- Turns the shaft of a bath's lid through 90°, driven by an air cylinder.
- Shaft: 12.7 mm bright stainless bar. The crank must never slip on it.
- Cylinder: 100 mm stroke, 32 mm bore, air up to 5.5 bar, so up to 442 N of push. It stands nearly upright and its pull should have the same lever at both ends of the swing.
- Its clevis has a slot 7 mm wide and an 8 mm pin.
- Works just behind an open bath, in stripper and alcohol vapour at up to 70 °C.
- 48 a year.

Equal levers at both ends mean that the crank swings 45° above and 45° below the horizontal. The pin then travels 2 × r × sin 45°, and r = 70 mm uses 99 mm of the 100 mm stroke.

I cut it from 6.35 mm 316L plate, which goes into the 7 mm clevis with 0.65 mm to spare and stands the vapour. The shaft passes through a 12.9 mm hole and is welded, so nothing can slip. The pin's eye is drilled to 8.2 mm after the laser, for a round bearing surface.

The arm tapers from 24 mm at the shaft to 18 mm at the eye. The worst moment comes at mid-swing: through the shaft's hole, 442 N × 70 mm on a section modulus of 515 mm³ gives 60 MPa, even without the weld's help. The whole is electropolished.

The part in FreeCAD (millimetres):

```python
"""Lid crank."""

import FreeCAD as App
import Part
from FreeCAD import Vector

LINK_T = 6.35
FIT = 0.2  # round the shaft, which is welded in, and round the pin, which turns
LID_SHAFT = 12.7
CRANK = 70
CRANK_PIN = 8


def rounds(d, x=0):
    """A cylinder through the link's thickness, centred on z = 0."""
    return Part.makeCylinder(d / 2, LINK_T, Vector(x, 0, -LINK_T / 2))


def prism(points):
    """An outline extruded through the link's thickness, centred on z = 0."""
    corners = [Vector(x, y, -LINK_T / 2) for x, y in points]
    outline = Part.makePolygon(corners + corners[:1])
    return Part.Face(outline).extrude(Vector(0, 0, LINK_T))


part = prism([(0, -12), (CRANK, -9), (CRANK, 9), (0, 12)])
part = part.multiFuse([rounds(24), rounds(18, CRANK)]).removeSplitter()
part = part.cut(rounds(LID_SHAFT + FIT))
part = part.cut(rounds(CRANK_PIN + FIT, CRANK))

result = part
Part.show(result)
```
